- Job: hold a disposable syringe tip in a pipette's foot. The tip slides in from the front by hand and must resist a 20 N pull back out.
- Datum: the tip's axis, and the ceiling of the groove in the foot.
- Tip flange: 26.6 mm across, 3.3 mm thick, resting 4.1 mm below the ceiling.
- Ceiling: flat up to 0.5 mm behind the axis, then rising forward at 10°.
- At the back: a slit 5.4 mm wide, 1.3 mm deep from the ceiling, ending 14.9 mm behind the axis.
- Each side: a window from 1.5 mm behind to 5.7 mm ahead of the axis, with its sill 4.1 mm down. The wall ahead of it begins about 14.6 mm from the centre line.
- A 16.8 mm piston collar passes through the middle.
- Thousands of tip changes; wiped with isopropanol.
- 20,000 a year.

Only 0.8 mm is free above the flange, so the spring has to be flat strip: 0.46 mm of 301 stainless, stamped and formed. It is a horseshoe with an 18.4 mm opening, which clears the collar.

It rocks where the ceiling starts to rise. Two V-shaped toes ride up 0.8 mm on the flange and click down in front of it, while the tail bears in the slit and a short heel presses the back rim.

Each arm is 3.7 mm wide and overhangs 6.8 mm. I estimate 14 N/mm, so about 11 N a toe at full lift. The arm then sees 11 x 6.8 x 6 / (3.7 x 0.46²) = 570 MPa, well within hard strip.

Two legs with small flags snap into the side windows. They have 0.3 mm of room at the front, so that the spring can rock. Bend radii are about four thicknesses. The pull-out force depends on the flange's thickness and needs a test.

CAD program (OpenSCAD, mm):

```openscad
// Flange spring. A horseshoe that rocks where the ceiling starts to rise. Its toes click over the flange's edge and press it down and home, which levers its heel onto the flange's back rim.
// Its legs snap into the foot's side windows.

$fn = 96;
eps = 0.01;

PLAY = 0.2;
FOOT_R = 16.5;
LEDGE = 5.5;
CEILING = 9.6;
MOUTH_X = 9;
SIDE_WINDOW = [-1.5, 5.7];
SHOE_T = 0.46;
SHOE_R = 9.2;
SHOE_OUT = 12.9;
TAIL_X = -14.7;
TAIL_W = 5;
HEEL_X = -10.6;
HEEL_BEND = 7;
TOE_X = 4;
TOE_Y = [12, 14.3];
TOE_DIP = 1.6;
TOE_FLANK = 35;
TOE_RAMP = 35;
TOE_L = 4.1;
SHOE_LEG_X = [-1, 1.3];  // the legs stand at the fulcrum, with room to rock in their windows
FLAG_PLAY = 0.3;

function polar(length, angle) = length * [cos(angle), sin(angle)];

TAIL = [TAIL_X, -SHOE_T / 2 - (HEEL_X - TAIL_X) * tan(HEEL_BEND)];
TOE = [TOE_X + TOE_DIP / tan(TOE_FLANK), -SHOE_T / 2 - TOE_DIP];
SHOE_PATH = [TAIL, [HEEL_X, -SHOE_T / 2], [TOE_X, -SHOE_T / 2], TOE, TOE + polar(TOE_L, TOE_RAMP)];
SHOE_BEND_R = 4.5 * SHOE_T;
SHOE_LEG_Y = SHOE_OUT + SHOE_BEND_R;
SHOE_LEG_H = CEILING - LEDGE - PLAY;
SHOE_FLAG_X = SIDE_WINDOW[1] - FLAG_PLAY;
SHOE_FLAG_H = 1.5;

module horseshoe(radius, front) {
    steps = $fn / 2;
    polygon([
        for (i = [0:steps]) polar(radius, 90 + 180 * i / steps),
        [front, -radius],
        [front, radius]
    ]);
}

function heading(p, q) = atan2(q[1] - p[1], q[0] - p[0]);
function reversed(points) = [for (i = [len(points) - 1:-1:0]) points[i]];

// One side of a path with rounded bends, shifted to the left of its centre line.
function bent_side(path, radius, shift) =
    let (n = len(path) - 1)
    [
        path[0] + polar(shift, heading(path[0], path[1]) + 90),
        for (i = [1:n - 1])
            let (
                start = heading(path[i - 1], path[i]),
                turn = heading(path[i], path[i + 1]) - start,
                r = sign(turn) * radius,
                centre = path[i] - polar(radius * tan(abs(turn) / 2), start) + polar(r, start + 90),
                steps = ceil(abs(turn) / 360 * $fn)
            )
            for (k = [0:steps]) centre - polar(r - shift, start + turn * k / steps + 90),
        path[n] + polar(shift, heading(path[n - 1], path[n]) + 90)
    ];

// Sheet bent along a centre line in x and z.
module strip(path, thickness, radius, width) {
    rotate([90, 0, 0])
        linear_extrude(width, center = true)
            polygon(concat(
                bent_side(path, radius, thickness / 2),
                reversed(bent_side(path, radius, -thickness / 2))
            ));
}

// The flange spring from above, without its legs.
module shoe_plan() {
    inner = TOE_Y[0];
    outer = TOE_Y[1];
    end = MOUTH_X + 2;
    relief = SHOE_LEG_X[1] + 0.8;
    side = [[SHOE_LEG_X[1], SHOE_R], [TOE_X + 0.6, inner], [end + eps, inner]];
    difference() {
        union() {
            horseshoe(SHOE_OUT, end);
            translate([TAIL_X, -TAIL_W / 2]) square([-TAIL_X, TAIL_W]);
            translate([relief, -outer]) square([end - relief, 2 * outer]);
        }
        horseshoe(SHOE_R, end + eps);
        polygon(concat([for (p = side) [p[0], -p[1]]], reversed(side)));
    }
}

module leg() {
    y = SHOE_LEG_Y;
    strip(
        [[SHOE_OUT - 1, -SHOE_T / 2], [y, -SHOE_T / 2], [y, -SHOE_LEG_H]],
        SHOE_T, SHOE_BEND_R, SHOE_LEG_X[1] - SHOE_LEG_X[0]
    );
}

module spring() {
    x0 = SHOE_LEG_X[0];
    x1 = SHOE_LEG_X[1];
    intersection() {
        strip(SHOE_PATH, SHOE_T, SHOE_BEND_R, 2 * FOOT_R);
        linear_extrude(8, center = true) shoe_plan();
    }
    for (side = [-1, 1]) {
        translate([(x0 + x1) / 2, 0, 0]) rotate([0, 0, side * 90]) leg();
        translate([x1 - eps, side * SHOE_LEG_Y - SHOE_T / 2, -SHOE_LEG_H])
            cube([SHOE_FLAG_X - x1 + eps, SHOE_T, SHOE_FLAG_H]);
    }
}

spring();
```
